- An installer takes this cover off to reach the live terminals and battery fuse of a wall-hung inverter, then closes it again. It must seal as well the tenth time as the first.
- Datum: x from the middle, heights from the cover's lower edge, depths from its face, in mm.
- The case behind is 417 wide with corners R20, and its underside is at height 2.5. Its front frame lies at depth 5.6, all round the opening and across behind the cover's top edge.
- M4 nuts stand out of the frame to depth 3.7, at (±195.5,184), (±69,184), (±69,15.5) and (±192.5,18.5).
- A foam ring between cover and frame, 6 thick and 6,200 mm² in area, presses with up to 24 kPa. It wants 25 to 40% squeeze.
- The fixed cover above starts at height 196, flush with this one.
- An earth strap of 2.5 mm² comes from the earth bar and ends in an M4 ring lug on the cover's inside, at (160,150).
- IP65; no opening may admit a 12 mm finger. Yearly volume 60,000, on presses that take a metre.

Whoever closes this cover won't use a torque wrench, so the screws must come to a hard stop. Eight dimples, 2.2 deep in 1.5 mm sheet, seat on the nuts at 3.7. That leaves the foam 5.6 − 1.5 = 4.1 mm of its 6, which is 32% squeeze at the screws, however tight they are.

The foam pushes back with 6,200 × 0.024 = 150 N, about 19 N a screw, so M4 is enough. Between the screws the sheet's flat top edge bows out by up to 0.34 mm. That leaves 1.9 − 0.34 = 1.56 mm of squeeze, or 26%: little to spare, but thin sheet will do. The dimples' 90° flanks take countersunk heads flush with the face.

I press it from 5052 aluminium, 422 x 195, in a die that 60,000 a year pay for. The lower corners are R21. A skirt 16 deep on the sides and bottom slides over the case with 1 mm to spare, so the cover finds its place before the screws go in. The top edge is left flat: a skirt there would hit the frame. It ends 1 mm below the fixed cover. Apart from the screw holes the face is closed.

A metal cover over live terminals must be earthed. The program draws the pressing alone: an M4 x 10 aluminium stud must still be welded to its inside at (160,150), within the foam ring, and kept free of paint for the strap's lug.

The part in FreeCAD (millimetres):

```python
"""Wiring cover."""

import math
import FreeCAD as App
import Part
from FreeCAD import Vector


def grid(xs, heights):
    return [(x, h) for h in heights for x in xs]


def pair(half):
    return -half, half


# x from the middle, heights from the wiring cover's lower edge
WIDTH = 422
HEIGHT = 658
CLEAR = {3: 3.4, 4: 4.5, 5: 5.5, 6: 6.6, 8: 9, 10: 11}
COVER_T, COVER_R, COVER_EDGE_R, SKIRT = 1.5, 21, 3.5, 16
SEAM_H, SEAM_GAP = 195.5, 1
WIRING_COVER_H = SEAM_H - SEAM_GAP / 2
SCREW_SIDE_X, SCREW_INNER_X, SCREW_BAY_H = 195.5, 69, 184
WIRING_SCREWS = (grid(pair(SCREW_SIDE_X), [SCREW_BAY_H]) + grid(pair(SCREW_INNER_X), (SCREW_BAY_H, 15.5))
                 + grid(pair(192.5), [18.5]))
DIMPLE_D = 9
DIMPLE_DEEP = 2.2


def cover_form(low, screws, inset, deep=SKIRT):
    """All that lies behind a cover's outer face (inset 0) or its inner face (inset one thickness)."""
    dimple_r = DIMPLE_D / 2 + inset * math.tan(math.radians(22.5))
    form = Part.makeBox(WIDTH - 2 * inset, HEIGHT - 2 * inset, deep - inset,
                        Vector(-WIDTH / 2 + inset, low + inset, -deep))
    upright = [e for e in form.Edges if e.BoundBox.ZLength > 1]
    form = form.makeFillet(COVER_R - inset, upright)
    front = [e for e in form.Edges if abs(e.CenterOfMass.z + inset) < 0.001]
    form = form.makeFillet(COVER_EDGE_R - inset, front)
    dimples = [Part.makeCone(dimple_r - DIMPLE_DEEP, dimple_r, DIMPLE_DEEP,
                             Vector(x, y, -inset - DIMPLE_DEEP)) for x, y in screws]
    return form.cut(dimples)


# The origin is the middle of the wiring cover's outer face
low = -WIRING_COVER_H / 2
screws = [(x, low + h) for x, h in WIRING_SCREWS]

pressing = cover_form(low, screws, 0).cut(cover_form(low, screws, COVER_T))
pressing = pressing.common(Part.makeBox(WIDTH, WIRING_COVER_H, SKIRT, Vector(-WIDTH / 2, low, -SKIRT)))
pressing = pressing.cut([Part.makeCylinder(CLEAR[4] / 2, SKIRT, Vector(x, y, -SKIRT)) for x, y in screws])

result = pressing.removeSplitter()
Part.show(result)
```
